- Protects the position encoder on top of an upright servo motor, beside a robot's shoulder, from falling tools and from fitters who lean on it.
- Datum: the motor's top face and its centre.
- Encoder: 72 mm square, 44 mm high with its cap. Its cable leaves sideways, 22 mm up, and must stay reachable.
- Support: four tubular posts, 11 mm outside and 78 mm high, on a rectangle of 80 x 124 mm. M6 screws pass through them into the motor.
- Load: 300 N from a hand, anywhere between the posts.
- The motor's heat must get away.
- Number: 1500 a year.

An open plate on the posts is all that is needed. A closed hood would trap heat and hide the plug.

I cut it by laser from 3 mm S235, 104 x 148 mm. That puts 12 mm of metal round each post's centre and covers the encoder by 16 mm on two sides and 38 mm on the others. The corners are rounded to 12 mm, concentric with the holes, so that no sharp corner meets a sleeve.

Taken as a beam over the longer span, 300 N in the middle makes 9.3 N m on a section of 156 mm³, or 60 MPa. Near a long edge only about half the width carries the hand, which makes about 120 MPa, half of the 235 MPa at which S235 yields. The plate lies 34 mm above the encoder's cap and can't be pressed onto it.

The four holes are 6.6 mm. The screws clamp plate and posts together, so the plate needs no threads or folds.

CAD program (FreeCAD, mm):

```python
"""Motor guard. The origin lies on the robot's upright axis, level with the underside of its base: the motor's centre is at x = 0, y = 165 and its top face at z = 665."""

import FreeCAD as App
import Part
from FreeCAD import Vector

CLEAR = {3: 3.4, 4: 4.5, 5: 5.5, 6: 6.6, 8: 9, 10: 11, 12: 13.5, 16: 17.5, 20: 22}
MAIN_MOTOR = dict(side=180, flange=20, body=175, brake=220, length=262, pilot=114.3, circle=200, screw=12, shaft=35, reach=79, key=(10, 8, 56), bolt=8, encoder=72)
PANEL_SHEET = 3
S_MODULE = 2.5
S_TEETH = (17, 115)
S_MOTOR_Y, S_MOTOR_Z = S_MODULE * sum(S_TEETH) / 2, 445
POST_HEIGHT = 78
POST_SPAN = (62, 40)

POST_HOLES = [Vector(a * POST_SPAN[1], S_MOTOR_Y + b * POST_SPAN[0], S_MOTOR_Z + MAIN_MOTOR["brake"]) for a in (1, -1) for b in (1, -1)]

z = POST_HOLES[0].z + POST_HEIGHT
plate = Part.makeBox(2 * (POST_SPAN[1] + 12), 2 * (POST_SPAN[0] + 12), PANEL_SHEET, Vector(-POST_SPAN[1] - 12, S_MOTOR_Y - POST_SPAN[0] - 12, z))
plate = plate.makeFillet(12, [e for e in plate.Edges if abs(e.BoundBox.ZLength - PANEL_SHEET) < 0.01])
holes = [Part.makeCylinder(CLEAR[6] / 2, PANEL_SHEET + 2, point + Vector(0, 0, POST_HEIGHT - 1)) for point in POST_HOLES]

result = plate.cut(holes)
Part.show(result)
```
